A magnet rotor of about 0.54 kg runs at 3000 rpm and must be balanced to G6.3, which allows 10.8 g mm in all. Each end of it needs a disc from which metal can be taken, so 40,000 are made a year. The disc is bonded on a shaft seat of 16.97 mm, directly against the ends of magnets that lie between 24.4 and 29.4 mm in diameter. A thin sleeve, 29.7 mm inside, is pushed over disc and magnets, and the disc must guide and centre it. At the front the disc fills the 3 mm between the shaft's 20 mm collar and the rotor's core; at the rear the seat runs 4 mm past the core.

The disc touches the ends of magnets of alternating polarity. Steel there would short their flux from pole to pole, so the metal must be non-magnetic. Brass C360 is also dense, so a small spot takes out much, and it turns and drills cleanly. A plain ring like this is turned from bar and parted off.

The outside is 29.65 mm, which is 0.05 under the sleeve and 0.25 over the magnets. So the disc centres the sleeve, and the magnets do not touch it. Chamfers of 0.3 mm lead the sleeve on. The 17 mm bore leaves 0.03 mm on the seat for the bond.

Three millimetres of thickness give enough to drill. A flat-bottomed 4 mm spot 2 mm deep, 12.3 mm from the axis, removes 25 mm³ or 0.21 g, which corrects 2.6 g mm. It clears the collar by 0.3 mm. A common drill won't do: its point is 1.2 mm long, and would come through to the magnets. The allowance of 10.8 g mm may stay in the rotor, and only what exceeds it is cut away. Five such spots side by side, 24 degrees apart, take out about 11 g mm at each end.

The part in FreeCAD (millimetres):

```python
"""Balance disc."""

import FreeCAD as App
import Part
from FreeCAD import Vector

CORE_BORE = 17
DISC_T, DISC_EDGE = 3, 0.3  # the discs are spot-drilled to balance the rotor
ROTOR_D, SLEEVE_T = 30, 0.15  # 0.5 of air gap; the sleeve has 0.3 of play over the magnets, for their tolerance and its epoxy
DISC_D = ROTOR_D - 2 * SLEEVE_T - 0.05  # the discs lead the sleeve over the magnets, and centre it

disc = Part.makeCylinder(DISC_D / 2, DISC_T)
disc = disc.cut(Part.makeCylinder(CORE_BORE / 2, DISC_T + 2, Vector(0, 0, -1)))
disc = disc.makeChamfer(DISC_EDGE, [e for e in disc.Edges if isinstance(e.Curve, Part.Circle)])

result = disc
Part.show(result)
```
